- Holds apart the two thin wooden skins of a guitar top, so that the top is stiff but light. One piece fills each half; the skin will be pocketed to suit.
- The top is 3 mm thick, with at least 0.6 mm of wood on each face.
- Datum: centre line at the tail. Body half outline: arcs of R400 through 11°, R139/25°, R133/81°, R650/6°, R80/54° the other way, R195/15°, R95/63°, R125/33°, then straight to the centre.
- Solid wood must remain under the linings (8 mm in from the outline), the centre seam, the bridge (186 x 29 mm, centred at Y 159), the soundhole with its inlay (128 mm across, centred at Y 336), and the fingerboard (66 mm wide, from Y 368 to the neck).
- The pocket is routed.
- 48 a year.

The core only has to keep the skins apart and carry shear, so its weight matters most. I choose a light foam, 1.5 mm thick. That leaves 1.5 mm for the two skins.

The outline stays clear of every loaded place. The pocket stops 18 mm inside the rim, 10 mm beyond the linings, and 5 mm from the centre seam. Round the bridge I leave a 216 x 50 mm island with round ends, and round the soundhole a 150 mm circle. A 92 mm wide band stays solid towards the neck.

A router can't cut a sharp inside corner, so the pocket's corners are rounded to 8 mm. The core is 0.3 mm smaller all round and drops in without trimming.

It is one flat thickness, cut by laser. The two halves are the same piece turned over.

CAD program (OpenSCAD, mm):

```openscad
// Core.

$fn = 96;

RIM = [[400, 11], [139, 25], [133, 81], [650, 6], [80, -54], [195, 15], [95, 63], [125, 33]];  // radius and turn, tail to neck
CORE_T = 1.5;
CORE_R = 8;
CORE_PLAY = 0.3;
// solid wood
CORE_MARGIN = 18;
SPINE_W = 10;
SOLID_BRIDGE = [216, 50];
SOLID_HOLE_D = 150;
SOLID_NECK_W = 92;
HOLE_Y = 336;
SCALE = 640;
NECK_L = SCALE / 2;
BRIDGE_FRONT = 6;
BRIDGE_BACK = 23;
COMPENSATION = 2;

// The treble half of the body's outline: the points of each arc, from tail to neck.
function rim(inset, i = 0, start = [0, 0], heading = 0) =
    i == len(RIM) ? [] :
    let (
        turn = RIM[i][1],
        r = sign(turn) * RIM[i][0],
        centre = start + r * [-sin(heading), cos(heading)],
        end = heading + turn,
        steps = 2 * abs(turn)
    )
    concat(
        [for (k = [1:steps])
            let (a = heading + turn * k / steps)
            centre + (r - inset) * [sin(a), -cos(a)]],
        rim(inset, i + 1, centre + r * [sin(end), -cos(end)], end)
    );

body_rim = rim(0);
BODY_L = body_rim[len(body_rim) - 1][1];
SADDLE_Y = BODY_L + NECK_L - SCALE - COMPENSATION;

// The treble half of the body, closed along the centre line.
module outline(inset) {
    polygon(concat([[0, inset]], rim(inset), [[0, BODY_L - inset]]));
}

module slot(length, width) {
    hull()
        for (side = [-1, 1])
            translate([side * (length - width) / 2, 0])
                circle(d = width);
}

// The treble pocket, less the play: wood stays at the rim, spine, bridge, soundhole and fingerboard.
spine_w = SPINE_W + 2 * CORE_PLAY;
neck_w = SOLID_NECK_W + 2 * CORE_PLAY;
bridge_l = SOLID_BRIDGE[0] + 2 * CORE_PLAY;
bridge_w = SOLID_BRIDGE[1] + 2 * CORE_PLAY;

module part() {
    difference() {
        outline(CORE_MARGIN + CORE_PLAY);
        translate([0, BODY_L / 2])
            square([spine_w, BODY_L], center = true);
        translate([0, SADDLE_Y + (BRIDGE_FRONT - BRIDGE_BACK) / 2])
            slot(bridge_l, bridge_w);
        translate([0, HOLE_Y])
            circle(r = SOLID_HOLE_D / 2 + CORE_PLAY, $fn = 240);
        translate([0, HOLE_Y + BODY_L / 2])
            square([neck_w, BODY_L], center = true);
    }
}

// Every sharp corner lies on the spine's or the fingerboard's side.
fillet_r = CORE_R - CORE_PLAY;

linear_extrude(CORE_T, center = true)
    offset(r = fillet_r)
        offset(delta = -fillet_r)
            part();
```
